A fitter opens this hatch under a hoist to reach the rope's end and check the brake.

- Datum: the hatch's centre; x across, y along the drum.
- Hatch: a round-ended opening, 62 mm across and 156 mm long, in a flat face that looks down.
- Threads: four M4 at x ±42, y ±60.
- Grooves in the same face run along y. The outer pair, x ±56 to ±64, stays free for accessories.
- A drive plate stands across the face at y −90.
- It keeps fingers out of the drum. It bears only its own weight, and need not seal.
- Spray from above; opened at every service, overhead, with a hand tool.
- 300 a year.

It is a flat sheet, laser-cut and left bare, since 5052 stands the spray. With no seal and no load, bends or ribs would add nothing. In 2 mm aluminium it weighs about 90 g, easy to hold overhead while the screws go in.

The outline is 96 × 176 mm. Across, that overlaps the hatch by 17 mm on each side and ends 8 mm short of the outer grooves. Along the drum it overlaps by 10 mm and clears the drive plate by 2 mm.

Four 4.5 mm holes match the M4 threads. The corners are rounded with 6 mm, for a hand that works by feel.

The part in CadQuery (millimetres):

```python
"""Inspection cover."""

import cadquery as cq

CLEAR = {3: 3.4, 4: 4.5, 5: 5.5, 6: 6.6, 8: 9, 10: 11, 12: 13.5, 16: 18}
HATCH_COVER = (96, 176, 2)
HATCH_PITCH = (84, 120)

cover = (
    cq.Workplane("XY")
    .box(*HATCH_COVER, centered=(True, True, False))
    .edges("|Z")
    .fillet(6)
    .faces(">Z")
    .workplane()
    .rarray(*HATCH_PITCH, 2, 2)
    .hole(CLEAR[4])
)

result = cover
```
